Design the lid that closes a servo pocket under a drone's left tailplane and carries the servo.

Datum: the elevator's hinge line in the pushrod's plane; x aft, y outboard, z up. The pocket, in spruce with spanwise grain, spans x −90 to −38 and y −47 to 4, with its roof at z = 4.6. Round it the underside can be recessed to z = −6. Wood screws must stay 7 diameters from the pocket's ends. The lid may reach z = −14.

The servo lies on its side, shaft spanwise at x = −74, z = −3.3. Its case, 15 mm thick, spans x −81.5 to −46.5. The lugs' inboard faces are at y = −21, with holes 4 mm beyond the case. Its arm, 20 × 8 × 3 mm, spans y −6.5 to −3.5, hangs 6° aft of vertical and swings ±20°. Peak torque: 2 N m. Yearly: 200.

Lid and servo mount become one PA12 print, so the servo comes out with the lid's four screws, and its own screws never enter the wood.

The lid is 54 × 103 mm and 6.8 mm thick, with a recess 51 × 51 × 5 mm that leaves a 1.8 mm floor under the servo. Its outside lies at z = −12.8, because the servo's own side reaches down to −10.8.

The length comes from the spruce. The 3 mm screws sit 21.5 mm beyond the pocket's ends, just over 7 diameters.

Two posts, 7 × 9 mm and 14 mm high, stand behind the lugs with 2.3 mm pilots. Over the 43 mm between them, 2 N m is 47 N a screw. The arm turns that torque into 2000 / 20 = 100 N in the pushrod, which adds 50 N a screw at right angles: 68 N in all. As the pushrod runs 21 mm outboard of the lugs' seats, it also pulls one screw with 100 × 21 / 43 = 49 N.

The arm passes through a slot 24 × 5 mm. At the outer face, 9.5 mm below the shaft, it needs at most 9.5 × tan 26° + 4 / cos 26° = 9.1 mm, aft; the slot gives 12 each way.

CAD program (build123d, mm):

```python
"""Left elevator servo cover.

Drawn with y outboard and mirrored at the end: in the result y runs inboard, with x aft and z up as before.
"""

from build123d import *

SERVOS = {  # case length, width, height; lugs' underside below the top; y of the lugs' holes
    "standard": (40, 20, 38, 10.5, (-5, 5)), "mini": (35, 15, 33, 10.5, (0,))}
LUG_L = 7
LUG_HOLE = 4
ARM_T = 3
BALL_W = 7
SERVO_SIDE = 10.5  # top of the case from the pushrod's plane
COVER_T = 1.8
COVER_FLANGE = {"wing": 10, "tail": 26}
BAYS = {  # servo, its shaft's x and z from the hinge, the way its case runs, the bay's front, rear and inner end, height of the cover's rim
    "wing": ("standard", -111, 7.3, -1, -156, -86, -52, 0), "tail": ("mini", -74, -3.3, 1, -91, -37, -47, 5)}
BAY_OUTER_END = 4


def brick(x0, x1, y0, y1, z0, z1):
    return Solid.make_box(x1 - x0, y1 - y0, z1 - z0, Plane((x0, y0, z0)))


def barrel(d, start, end):
    run = Vector(end) - Vector(start)
    return Solid.make_cylinder(d / 2, run.length, Plane(start, z_dir=run))


def upright(d, z0, z1, x=0, y=0):
    return barrel(d, (x, y, z0), (x, y, z1))


def cut(*tools):
    add(list(tools), mode=Mode.SUBTRACT)


def panel(corners, radius=0):
    face = Face(Wire.make_polygon(corners))
    return face.fillet_2d(radius, face.vertices()) if radius else face


def prism(corners, z0, z1, radius=0):
    return Solid.extrude(panel([(x, y, z0) for x, y in corners], radius), (0, 0, z1 - z0))


def spot(place, x=0, y=0, z=0):
    return tuple((place * Pos(x, y, z)).position)


def facing(origin, z_dir, x_dir=None):
    return Plane(origin=origin, x_dir=x_dir, z_dir=z_dir).location


def lug_holes(kind):
    length, width, _, _, rows = SERVOS[kind]
    return [(x, y) for x in (-width / 2 - LUG_HOLE, length - width / 2 + LUG_HOLE) for y in rows]


def plan(place, x0, x1, y0, y1, z=0):
    return [spot(place, x, y, z)[:2] for x, y in ((x0, y0), (x1, y0), (x1, y1), (x0, y1))]


def cover_bounds(bay):
    _, _, _, _, front, rear, inner, _ = BAYS[bay]
    return front, rear, inner - COVER_FLANGE[bay], BAY_OUTER_END + COVER_FLANGE[bay]


def cover_screws(bay):
    front, rear, inner, outer = cover_bounds(bay)
    return [(x, y) for x in (front + 10, rear - 8) for y in (inner + 4.5, outer - 4.5)]


def servo_place(bay):
    _, x, z, runs, *_ = BAYS[bay]
    return facing((x, -SERVO_SIDE, z), (0, 1, 0), (runs, 0, 0))


def cover_floor(bay):
    kind, _, z, *_ = BAYS[bay]
    return z - SERVOS[kind][1] / 2 - 0.22


def make_servo_cover(bay):  # carries the servo on two posts
    kind, shaft_x, _, _, front, rear, inner, rim = BAYS[bay]
    length, width, _, lug, _ = SERVOS[kind]
    x0, x1, y0, y1 = cover_bounds(bay)
    floor, servo = cover_floor(bay), servo_place(bay)
    with BuildPart() as part:
        add(prism(plan(Location(), x0, x1, y0, y1), floor - COVER_T, floor + rim, 4))
        if rim:
            cut(brick(front + 1.5, rear - 1.5, inner, BAY_OUTER_END, floor, floor + rim))
        for start in (-width / 2 - LUG_L - 0.4, length - width / 2 + 0.4):
            add(servo * brick(start, start + LUG_L, -width / 2 - 1, width / 2 + 1, -lug - 9, -lug) & brick(x0, x1, y0, y1, floor - 1, floor + width - 1))
        cut(*(servo * upright(2.3, -lug - 9, -lug, x, y) for x, y in lug_holes(kind)))
        cut(brick(shaft_x - 12, shaft_x + 12, -BALL_W / 2 - ARM_T - 1, -BALL_W / 2 + 1, floor - 5, floor))
        with Locations([facing((x, y, floor - COVER_T), (0, 0, -1)) for x, y in cover_screws(bay)]):
            CounterSinkHole(1.6, 3.05, COVER_T + rim, 90)
    return part.part


tail_cover = make_servo_cover("tail")
piece = tail_cover

with BuildPart() as part:
    add(piece.mirror(Plane.XZ))

result = part.part
```
